- Job: the floor of an unmanned aircraft's payload bay, continued aft as two rails for a sliding payload tray.
- Datum: x from the centreline, y aft from the nose, in mm.
- Front wall: y 268 to 274, with slots at x 76 to 100 each side. Screw heads stand 6 out of its rear face, within x ±25.
- Two cross supports below: y 459 to 463 and 646 to 650, each with tabs at x 30 to 60 each side.
- Walls at y 834 to 838 and 984 to 988 have an opening of x ±92, whose sill carries the rails.
- End wall: y 1108 to 1112, slots at x 68 to 82 each side.
- The tray, 180 wide, is held by M4 screws at x ±64, y 782.
- Loads at 4 g: a 2 kg package strapped anywhere in the bay, or 8 kg on the tray, mostly over the rails.
- Free width in the bay: 115 each side.
- 60 a year.

One sheet of 4 mm birch plywood does both jobs, so floor and rails lie level without adjustment. It is laser-cut, which also makes the slots and tabs that set its neighbours.

The bay part is 210 mm wide. Behind it only two rails run on, each 23.8 mm wide, just inside the ±92 opening. At 4 g the 8 kg load is 314 N, or 157 N on each rail over about 270 mm. On the longest span, 146 mm between walls, that bends a rail to about 24 MPa, which birch plywood bears along its face grain. Across it, only the core of a three-ply sheet would work, at about nine times that stress, and the rail would break. So the part must be cut with the face grain along the rails.

Thirty-six slots of 16 x 58 mm let straps pass almost anywhere and take out weight. They lie in three groups, so that solid bands remain over both cross supports. The two 5.5 mm holes take bonded blind nuts for the tray. A notch at the front leaves room round the screw heads.

The model, in CadQuery:

```python
"""Payload floor."""

import cadquery as cq

PLY_4 = 4
PLY_6 = 6
TAB_PLAY = 0.25
NOSE_FORMER_Y = 268
BAY_LENGTH = 560
BAY_START = NOSE_FORMER_Y + PLY_6
BAY_FORMER_Y = BAY_START + BAY_LENGTH
FLOOR_HALF = 105
BEARER_Y = (459, 646)
FLOOR_TABS = [(-100, -76), (76, 100)]
RUNNER_X, RUNNER_TAB = (68, 91.8), (68, 82)  # the floor runs on through the rear bay as two runners
PAYLOAD_SCREWS = [(x, 782) for x in (-64, 64)]
BEARER_TABS = [(-60, -30), (30, 60)]
TRAY_END = 1108
TANK_FORMER_Y = TRAY_END


def span(x0, x1, y0, y1):
    """A rectangle of 4 mm ply between these limits."""
    return (
        cq.Workplane("XY", origin=((x0 + x1) / 2, (y0 + y1) / 2, 0))
        .rect(abs(x1 - x0), abs(y1 - y0))
        .extrude(PLY_4)
    )


def mortise(x0, x1, y0, y1):
    """The slot for a tab of these limits."""
    return span(min(x0, x1) - TAB_PLAY / 2, max(x0, x1) + TAB_PLAY / 2, min(y0, y1) - TAB_PLAY / 2, max(y0, y1) + TAB_PLAY / 2)


TEE_NUT = {4: (8, 15, 1.1, 5.5), 5: (8, 17, 1.2, 6.5), 6: (9, 19, 1.3, 8)}  # height, flange, its thickness, hole

floor = span(-FLOOR_HALF, FLOOR_HALF, BAY_START, BAY_FORMER_Y)
for tab in FLOOR_TABS:
    floor = floor.union(span(*tab, NOSE_FORMER_Y, BAY_START))
for side in (1, -1):
    floor = floor.union(span(side * RUNNER_X[0], side * RUNNER_X[1], BAY_FORMER_Y, TANK_FORMER_Y))
    floor = floor.union(span(side * RUNNER_TAB[0], side * RUNNER_TAB[1], TANK_FORMER_Y, TANK_FORMER_Y + PLY_4))

floor = floor.cut(cq.Workplane("XY").pushPoints(PAYLOAD_SCREWS).circle(TEE_NUT[4][3] / 2).extrude(PLY_4))
floor = floor.cut(span(-26, 26, BAY_START - 5, BAY_START + 12).edges("|Z").fillet(3))  # heads of the steering block's screws
for y in BEARER_Y:
    for tab in BEARER_TABS:
        floor = floor.cut(mortise(*tab, y, y + PLY_4))

for k in (1, 3, 5):
    straps = (
        cq.Workplane("XY", origin=(0, BAY_START + BAY_LENGTH * k / 6, 0))
        .rarray(32, 74, 6, 2)
        .rect(16, 58)
        .extrude(PLY_4)
        .edges("|Z")
        .fillet(5)
    )
    floor = floor.cut(straps)  # for payload straps

result = floor
```
